Two planetary stages in series drive each hip of a walking aid, and the same planet wheel serves both. It runs between an 18-tooth sun and a fixed 72-tooth ring, module 0.6, 20° pressure angle, on an orbit of 13.5 mm radius. It turns on a 5 mm hardened pin through a bush 7 mm outside and 5 long, which is pressed into it. The faces on either side are 5.6 mm apart. In the slower stage three planets share 12 N m at the carrier: 148 N at each mesh and 296 N on the pin, reversing at every step. It runs in grease, and is dropped into mesh by hand from one side. With twelve in a device, 7,200 are needed a year.

Sun and ring leave room for 27 teeth: a 16.2 mm pitch circle and 17.4 over the tips. The face is 5 mm wide, which uses the space between the two faces and leaves 0.6 mm of end play in all.

A planet's teeth are loaded on both flanks, and here the torque reverses too. Over the 4.5 mm of full tooth, 148 / (4.5 × 0.6) = 55 MPa, times a form factor of about 2.6, gives 143 MPa at the root. 16MnCr5, case-hardened, gives hard flanks over a tough core. The teeth are 0.05 mm thin for backlash.

The 7 mm bore leaves 3.8 mm of rim under the teeth, so pressing the bush in hardly moves them. One end has 0.5 mm chamfers on the teeth, to find the mesh, and 0.3 mm in the bore for the bush. Blanks are turned, then hobbed and hardened; bore and faces are ground last.

The part in FreeCAD (millimetres):

```python
"""Planet."""

import math
import FreeCAD as App
import Part
from FreeCAD import Vector

MODULE = 0.6
PLANET_TEETH = 27
FACE = 5
BACKLASH = 0.05
BUSH_D = 7
TOOTH_LEAD = 0.5


def polar(r, angle):
    return Vector(r * math.cos(math.radians(angle)), r * math.sin(math.radians(angle)), 0)


def teeth(count, tip, root, thinner):
    """An involute wheel with a tooth on +x; tip and root in modules from the pitch circle."""
    pitch = MODULE * count / 2
    base, outer, inner = pitch * math.cos(math.radians(20)), pitch + tip * MODULE, pitch - root * MODULE
    involute = lambda r: math.sqrt(max((r / base) ** 2 - 1, 0)) - math.acos(min(base / r, 1))
    half = lambda r: math.degrees((math.pi * MODULE / 2 - thinner) / (2 * pitch) + involute(pitch) - involute(r))
    foot, edges = max(base, inner), []
    for k in range(count):
        at = 360 * k / count
        rising = [polar(r, at - half(r)) for r in (foot, (foot + outer) / 2, outer)]
        falling = [polar(r, at + half(r)) for r in (outer, (foot + outer) / 2, foot)]
        if foot > inner:
            edges.append(Part.makeLine(polar(inner, at - half(foot)), rising[0]))
        edges.append(Part.Arc(*rising).toShape())
        edges.append(Part.makeLine(rising[-1], falling[0]))
        edges.append(Part.Arc(*falling).toShape())
        if foot > inner:
            edges.append(Part.makeLine(falling[-1], polar(inner, at + half(foot))))
        edges.append(Part.makeLine(polar(inner, at + half(foot)), polar(inner, at + 360 / count - half(foot))))
    return Part.Face(Part.Wire(edges))


PLANET_TIPS = MODULE * (PLANET_TEETH + 2)


def make_planet():
    planet = teeth(PLANET_TEETH, 1, 1.25, BACKLASH).extrude(Vector(0, 0, FACE))
    # 45 degree lead on the tooth tips
    lead_r = PLANET_TIPS / 2 - TOOTH_LEAD
    planet = planet.common(Part.makeCone(lead_r + FACE, lead_r, FACE))
    # bush bore, flared at the top
    planet = planet.cut(Part.makeCylinder(BUSH_D / 2, FACE))
    return planet.cut(Part.makeCone(BUSH_D / 2, BUSH_D / 2 + 0.3, 0.3, Vector(0, 0, FACE - 0.3)))


result = make_planet()
Part.show(result)
```
